End wall of the sheet housing over an oil cooler. Datum: x from the machine's centreline, z from the ground, in mm.

- It closes a folded shell whose inner contour runs (218, 790), (1097, 790), (1097, 1350), (1060, 1900), (890, 2040), (340, 2040), (218, 1915). The side wall from (340, 2040) down to (218, 790) is separate and stays on the machine.
- It lies against a deck rib with M8 threads at (520, 839) and (900, 839), and on two M8 cleats at (238, 1100) and (238, 1870).
- A rail fills the corner beyond x = 1,021 up to z = 915. Hoses cross at (270, 845) and (390, 845) in grommets of 100 mm.
- The cooler sheds 15 kW and needs about 0.8 m³/s of air through this wall.
- The housing, some 130 kg, is lifted off whole; this wall carries half.
- Wet and salty. Three a year.

Cooling air decides most of this wall. I cut 48 slots of 240 × 24 mm, in three columns of sixteen. Together they open 0.27 m², so 0.8 m³/s leaves at about 3 m/s. Steel bars of 10 mm between rows and 30 mm between columns keep the field stiff.

The sheet is 3.04 mm mild steel, laser-cut and flat. Its outline follows the shell's inner contour exactly, so the two edges meet in an open corner that takes a weld. Half of 130 kg is only about 640 N along that seam.

The lower corners are notched: one clears the rail by 1 mm, the other clears the hose grommets by 6 mm. Both notches are open at the bottom, so the housing can rise off rail and hoses without disconnecting a hose. The lead from the deck to the two work lamps on its roof must be disconnected before the lift. Four 9 mm holes take the M8 bolts. The cut edges are broken on both faces, because hands reach them whenever the housing comes off.

The part in FreeCAD (millimetres):

```python
"""Cooler rear wall."""

import FreeCAD as App
import Part
from FreeCAD import Vector

T3 = 3.04
T10 = 9.53
T13 = 12.7
CLEAR = {3: 3.4, 6: 6.6, 8: 9, 10: 11, 12: 13.5, 16: 17.5, 20: 22}  # clearance holes
PY = Vector(0, 1, 0)
DECK_Z, BODY_W = 750, 2200
FLOOR, DECK_X = DECK_Z + T13, BODY_W / 2 - 3
RAIL_H, RAIL_W = 152.4, 76.2
RAIL_TOP = FLOOR + RAIL_H
SKIRT_Z = 790
COVER_SCREW_Z = FLOOR + RAIL_H / 2
RIB_Y, RIB_SCREWS, RIB_HOSES = (-200, 160), [520, 900], [270, 390]  # cross ribs
HOSE_Z = 845
COVER_BACK = RIB_Y[0] + T10
HOUSE_IN, HOUSE_TOP = 218, 2040
HOUSE_SECTION = [(HOUSE_IN, SKIRT_Z), (DECK_X, SKIRT_Z), (DECK_X, 1350), (1060, 1900), (890, HOUSE_TOP), (340, HOUSE_TOP), (HOUSE_IN, 1915)]
RIM_AT = (625, 1598)
SLOT_L = 240
SLOT_W = 24
SLOT_PITCH = 34
CLEAT = 40
HOUSE_CLEATS = [1100, 1870]


def bores(d, points, y):
    return [Part.makeCylinder(d / 2, 20, Vector(x, y - 10, z), PY) for x, z in points]


def slots(centre, columns, rows, y):
    """A field of cooling slots."""
    r = SLOT_W / 2
    h = SLOT_L / 2 - r
    a, b = Vector(-h, 0, -r), Vector(h, 0, -r)
    c, d = Vector(h, 0, r), Vector(-h, 0, r)
    wire = Part.Wire([
        Part.LineSegment(a, b).toShape(),
        Part.Arc(b, Vector(h + r, 0, 0), c).toShape(),
        Part.LineSegment(c, d).toShape(),
        Part.Arc(d, Vector(-h - r, 0, 0), a).toShape(),
    ])
    slot = Part.Face(wire).extrude(PY * 20)
    field = []
    for i in range(columns):
        for j in range(rows):
            x = centre[0] + (i - (columns - 1) / 2) * (SLOT_L + 30)
            z = centre[1] + (j - (rows - 1) / 2) * SLOT_PITCH
            field.append(slot.translated(Vector(x, y - 10, z)))
    return field


def fit_to_rib(y):
    """An end wall lies against a cross rib: screw holes, a notch for the rail and one for the hoses."""
    screws = bores(CLEAR[8], [(x, COVER_SCREW_Z) for x in RIB_SCREWS], y)
    rail_x = DECK_X - RAIL_W - 1
    rail = Part.makeBox(BODY_W - rail_x, 20, RAIL_TOP + 1, Vector(rail_x, y - 10, 0))
    hoses = Part.makeBox(RIB_HOSES[1] + 56, 20, HOSE_Z + 56, Vector(0, y - 10, 0))
    hoses = hoses.makeFillet(20, [e for e in hoses.Edges if e.BoundBox.YLength > 10])
    return screws + [rail, hoses]


points = [Vector(x, COVER_BACK, z) for x, z in HOUSE_SECTION]
wall = Part.Face(Part.makePolygon(points + points[:1])).extrude(PY * T3)

cuts = fit_to_rib(COVER_BACK)
cuts += bores(CLEAR[8], [(HOUSE_IN + CLEAT / 2, z) for z in HOUSE_CLEATS], COVER_BACK)
cuts += slots((RIM_AT[0] + 20, 1560), 3, 16, COVER_BACK)

result = wall.cut(cuts)
Part.show(result)
```
